We need a fixed stub axle for the front wheel of a small tracked vehicle. It is to be welded into a steel plate 8 mm thick with a 20 mm hole, whose back lies on the side wall. Measured from that wall, two ball bearings of 20 mm bore, with a spacer between them, fill the length from 65 to 111. Their inner rings are 28.6 across and must be clamped, and the wheel has to slide on and off by hand. A landing puts 2,200 N upward at 88. The track's outer edge is at 164, and nothing should stand beyond it. Mud and water reach the axle. We build 300 a year.

Bending at the plate decides the thickness. The load acts 80 mm from the plate's face, which makes 176 N m; on a 28 mm body that is 176,000 / 2,155 = 82 MPa. S355 bears this easily and welds well. At 28 mm the body's shoulder also stays inside the 28.6 mm inner ring, so it touches no seal.

The piece is turned from bar. A 19.85 spigot goes 7 mm into the plate and stops 1 short of the wall. The body runs to 65, then a 19.98 seat lets the bearings slide on. The seat ends at 109.5, 1.5 before the outer bearing does, so that a washer clamps the rings and not the step.

An M16 thread takes the lock nut and runs on to 157, inside the track's edge. The seat is masked when the welded axle is zinc plated, and is greased before the bearings go on. The thread is plated too, as mud and water reach it; cut to 6g, it has room for 8 µm of zinc.

CAD program (OpenSCAD, mm):

```openscad
// Idler axle.

$fn = 96;

SKIN_T = 1.5; // shell, cheeks and covers
PLATE_T = 8; // axle plates and lugs
EDGE = 0.5; // chamfer of turned edges and lead-ins
RIVET_NUT_HEAD = 1.5; // also the gap between tub and shell
HULL_W = 400;
TRACK_X = 285;
WALL_X = HULL_W / 2 - SKIN_T - RIVET_NUT_HEAD; // outer face of the side walls
B6204 = [20, 47, 14, 28.6];
WHEEL_W = 46; // between the track's rows of teeth
WHEEL_AT = TRACK_X - WALL_X - WHEEL_W / 2;

body = 28;
spigot = 20;
into = PLATE_T - 1;
thread = 16;
pitch = 2;
end = 157;

AXLE_PLAY = 0.15; // of a spigot in its plate
SEAT_PLAY = 0.02; // the standing inner rings slide on
SEAT_END = WHEEL_AT + WHEEL_W - 1.5; // the washer clamps the inner rings before it meets the seat; it is centred on the thread's run-out

// Half section through the z axis
module axle_profile() {
    start = PLATE_T - into;
    spigot_r = (spigot - AXLE_PLAY) / 2;
    seat_r = (B6204[0] - SEAT_PLAY) / 2;
    thread_r = thread / 2;
    lead_in = 0.75 * pitch;

    polygon([
        [0, start],
        [spigot_r - EDGE, start],
        [spigot_r, start + EDGE],
        [spigot_r, PLATE_T],
        [body / 2, PLATE_T],
        [body / 2, WHEEL_AT],
        [seat_r, WHEEL_AT],
        [seat_r, SEAT_END - EDGE],
        [seat_r - EDGE, SEAT_END],
        [thread_r, SEAT_END],
        [thread_r, end - lead_in],
        [thread_r - lead_in, end],
        [0, end]
    ]);
}

rotate_extrude()
    axle_profile();
```
